A control device on a short mounting rail has to sit above a moving suspension arm, because the floor below it is open. Datum: the vehicle's centreline and the floor's top face.

- The opening runs from 92 to 176 mm off the centreline.
- The arm moves between 135 and 147 mm off the centreline and rises to 27 mm.
- A battery stands as far out as 95 mm. The cover wall's inner face is at 218.5 mm.
- The floor has two M5 threads 195 mm out, 22 mm apart lengthwise.
- The rail is 80 mm long and 35 mm wide, lies crosswise, centred 137 mm out, and takes two M4 screws 60 mm apart.
- Rail and device stand 130 mm high, under a beam at 183 mm.
- They weigh 0.4 kg; expect floor shocks.
- 600 a year.

There is floor to stand on only outside the opening, so the bracket is a Z: a foot by the cover wall, an upright, and a shelf that reaches in over the arm. It is laser-cut from 3 mm DC01, bent twice and zinc plated.

The shelf's underside is 30 mm up, 3 mm over the arm at its highest. The rail seats at 33 mm, which leaves about 20 mm between the device and the beam. The shelf ends 97 mm out, 2 mm from the battery.

The M4 threads are cut straight into the 3 mm sheet, about four turns each, so no nuts hang below. They lie 107 and 167 mm out, either side of the arm, so screw ends cannot touch it.

A width of 40 mm carries the whole 35 mm rail. Under 4 N the shelf sags a few hundredths of a millimetre at most. Two 5.5 mm holes in the foot fit the floor's threads.

The part in CadQuery (millimetres):

```python
"""Rail bracket, as it lies on the vehicle's right side: its foot stands outside the floor's opening, and its shelf reaches in over the arm."""

import cadquery as cq

PLATE_T = 6
FLOOR_Z = 82
FLOOR_TOP = FLOOR_Z + PLATE_T
PERCH_W = 40
PERCH_T = 3
PERCH_Y = (97, 180, 205)
PERCH_Z = 118
PERCH_SCREW = (11, 195)
SHORT_RAIL_L, SHORT_RAIL_PITCH = 80, 60
SHORT_RAIL_Y = PERCH_Y[0] + SHORT_RAIL_L / 2
CLEAR = {3: 3.4, 4: 4.5, 5: 5.5, 6: 6.6}
SIDES = (-1, 1)
PERCH_FEET, PERCH_THREADS = [(k * PERCH_SCREW[0], PERCH_SCREW[1]) for k in SIDES], [(0, SHORT_RAIL_Y + k * SHORT_RAIL_PITCH / 2) for k in SIDES]


def edges_at(*points):
    """Selects the bend edges that run along x through the given (y, z) points."""
    first, second = [cq.selectors.NearestToPointSelector((0, y, z)) for y, z in points]
    return first + second


(tip, web, toe), high = PERCH_Y, PERCH_Z - FLOOR_TOP
bracket = (
    cq.Workplane("YZ")
    .polyline([
        (tip, high),
        (web, high),
        (web, 0),
        (toe, 0),
        (toe, PERCH_T),
        (web + PERCH_T, PERCH_T),
        (web + PERCH_T, high + PERCH_T),
        (tip, high + PERCH_T),
    ])
    .close()
    .extrude(PERCH_W / 2, both=True)
    .edges(edges_at((web, high), (web + PERCH_T, PERCH_T)))
    .fillet(PERCH_T)
    .edges(edges_at((web, 0), (web + PERCH_T, high + PERCH_T)))
    .fillet(2 * PERCH_T)
)
for diameter, points in ((CLEAR[5], PERCH_FEET), (4, PERCH_THREADS)):
    holes = cq.Workplane("XY").pushPoints(points).circle(diameter / 2).extrude(high + 2 * PERCH_T, both=True)
    bracket = bracket.cut(holes)

result = bracket
```
